A UV lamp treats ultrapure water inside a steel chamber. We need the barrier that keeps the lamp dry and lets its light through, 400 a year. Heights are from the top face of the chamber's neck.

- It passes 185 and 254 nm.
- The lamp is 212 mm long and 18.5 mm across, with its upper end at +7 mm. It is lifted out upward. A loose spacer below it, 16 mm across and 33 mm long, may leave it 1 mm of play at most.
- The neck has a 23.6 mm hole. Its O-ring, of 3 mm cord, lies in a groove 28 mm across, from -9 to -5 mm, and needs 10 to 25% squeeze.
- Below, a rubber ring of 8 mm bore and 3 mm cord lies on a steel floor at -245.4 mm.
- Above, a plastic nut's ceiling at +12 mm, with a 19.5 mm hole, holds the barrier down.
- Water outside it: 4 bar, 5 to 45 °C.
- With the nut off, fingers can draw it out.

Ordinary glass absorbs the lamp's short wavelengths, so this is a quartz tube, closed on a glass lathe and annealed. The grade must be one that passes 185 nm.

An outside diameter of 23 mm squeezes the O-ring by 0.5 mm, or 17%. The 1.5 mm wall leaves a 20 mm bore, 0.75 mm clear of the lamp all round. At 4 bar the wall is in compression, with a mean of 0.4 x 11.5 / 1.5 = 3.1 MPa.

The closed end is half a ball with the same wall. It has no edge to cut the O-ring on its way in, and it centres itself on the rubber ring. With a length of 256 mm the rim meets the nut's ceiling while the tip stays 1.4 mm above the steel. The spacer settles where the ball is 16 mm wide inside and ends 0.5 mm below the lamp.

Fingers grip the 12 mm above the neck, so the rim's corners are fire-polished to 0.3 mm. The open end also tapers by 15° over 2.2 mm.

The model, in OpenSCAD:

```openscad
// Quartz sleeve. Heights here are from the tip of the closed end, which lies at -244 mm in the brief.

$fn = 96;

UV_T = 1.5;
SLEEVE_D = 23;
SLEEVE_L = 256;
// the open end is tapered and fire-polished, so that neither end can cut the O-ring
SLEEVE_LEAD = 2.2;
SLEEVE_TAPER = 15;
SLEEVE_ROUND = 0.3;
SLEEVE_RIM = [
    [SLEEVE_D / 2, SLEEVE_L - SLEEVE_LEAD],
    [SLEEVE_D / 2 - SLEEVE_LEAD * tan(SLEEVE_TAPER), SLEEVE_L]
];

r = SLEEVE_D / 2;

// centres of the rounds on the rim: foot of the taper, outer edge, bore edge
ROUND_CENTRES = [
    [r - SLEEVE_ROUND, SLEEVE_RIM[0].y - SLEEVE_ROUND * tan(SLEEVE_TAPER / 2)],
    [SLEEVE_RIM[1].x - SLEEVE_ROUND * tan((90 - SLEEVE_TAPER) / 2), SLEEVE_L - SLEEVE_ROUND],
    [r - UV_T + SLEEVE_ROUND, SLEEVE_L - SLEEVE_ROUND]
];

module wall() {
    // straight tube with its rounded rim
    hull() {
        translate([r - UV_T, r])
            square([UV_T, 1]);
        for (c = ROUND_CENTRES)
            translate(c)
                circle(SLEEVE_ROUND);
    }

    // domed end
    intersection() {
        translate([0, r])
            difference() {
                circle(r);
                circle(r - UV_T);
            }
        square(r);
    }
}

rotate_extrude()
    wall();
```
